A five-finger hand has to fit the standard tool face of a robot arm; this part goes between them.

Datum: the tool face, z toward the hand.

- Tool face: 58 mm across, 20 mm pilot bore 3 mm deep, six M4 threads on a 49 mm circle from 0°, and a 3 mm dowel on that circle at 210° which stands 5 mm out of the face.
- Hand: a plastic spigot, 32.8 mm across and 14 mm long, points at the arm; the shoulder round it lies at z = 25. The spigot takes three radial 2.9 mm tapping screws at z = 18, at 30°, 150° and 270°.
- The M4 screws go in before the hand is fitted; their heads are 7 mm across.
- Load: hand and object, 3.5 kg, centred 105 mm from the tool face, in any direction.
- 300 a year, indoors.

Two round fits on one axis make this a lathe part. I turn it from 6061, drill it in a jig and anodise it.

A 19.97 mm pilot, 2 mm long, centres it in the tool face. The flange is 58 mm across and 5 mm thick, with 4.5 mm holes for the M4 screws. The dowel has a 3.1 mm hole: it only sets the angle, and its play keeps it from fighting the pilot.

Above the flange stands a sleeve, 40 mm outside and 33 mm inside. Forty is about the most that fits, as the M4 heads begin 21 mm from the axis. The hand's spigot slides in with 0.2 mm of play, and the sleeve's end carries its shoulder. So the bending moment, 3.5 × 9.81 × 0.08 = 2.7 N m there, goes through spigot and shoulder, and the three tapping screws mainly keep the hand from pulling out or turning. A 12 mm bore runs through the flange.

The part in build123d (millimetres):

```python
"""Hand adapter."""

import math
from build123d import *

SLIP = 0.03  # play of a pilot, taken off the shaft
CLEAR = {2: 2.4, 2.5: 2.9, 3: 3.4, 4: 4.5, 5: 5.5, 6: 6.6, 8: 9, 10: 11}  # clearance holes
DOWEL_HOLE = 3.1
TOOL = 58
TOOL_BOLTS = 49
TOOL_PILOT = 20
TOOL_DOWEL = 270  # the dowel's angle on the bolt circle, before HAND_CLOCK is taken off
ADAPTER, ADAPTER_NECK, ADAPTER_FLANGE, SPIGOT, SPIGOT_LONG = 25, 40, 5, 33, 14
HAND_CLOCK = 60  # the adapter is bolted on turned by one hole, so its dowel hole lies at 210°


def outline(points, plane=Plane.XZ):
    """A closed polygon as a sketch; on XZ it is the half section (radius, z) of a turned piece."""
    with BuildSketch(plane) as sketch:
        with BuildLine():
            Polyline(*points, close=True)
        make_face()
    return sketch.sketch


def broken(corners):
    """A half section from corners (radius, z) or (radius, z, chamfer)."""
    points = []
    for before, corner, after in zip([corners[-1], *corners], corners, [*corners[1:], corners[0]]):
        if len(corner) == 2:
            points.append(corner)
            continue
        for other in (before, after):
            way = (Vector(*other[:2]) - Vector(*corner[:2])).normalized() * corner[2]
            points.append((corner[0] + way.X, corner[1] + way.Y))
    return points


def polar(radius, angle):
    return radius * math.cos(math.radians(angle)), radius * math.sin(math.radians(angle))


def radial(diameter, z, count, start=0):
    """Places round a tube, each with its z axis pointing outward."""
    return [Rot(0, 0, start + k * 360 / count) * Pos(diameter / 2, 0, z) * Rot(0, 90, 0) for k in range(count)]


def adapter_section():
    pilot = (TOOL_PILOT - SLIP) / 2
    return broken([(6, -2), (pilot, -2, 0.5), (pilot, 0), (TOOL / 2, 0, 0.5), (TOOL / 2, ADAPTER_FLANGE, 0.5), (ADAPTER_NECK / 2, ADAPTER_FLANGE), (ADAPTER_NECK / 2, ADAPTER, 0.5),
                   (SPIGOT / 2, ADAPTER, 0.5), (SPIGOT / 2, ADAPTER_FLANGE), (6, ADAPTER_FLANGE)])


def wrist_screw_places():
    return radial(ADAPTER_NECK, ADAPTER - SPIGOT_LONG / 2, 3, 30)


with BuildPart() as adapter:
    revolve(outline(adapter_section()), Axis.Z)
    with PolarLocations(TOOL_BOLTS / 2, 6):
        Hole(CLEAR[4] / 2, ADAPTER_FLANGE)
    with Locations(polar(TOOL_BOLTS / 2, TOOL_DOWEL - HAND_CLOCK)):
        Hole(DOWEL_HOLE / 2, ADAPTER_FLANGE)
    with Locations(*wrist_screw_places()):
        Hole(3.2 / 2, 6)

result = adapter.part
```
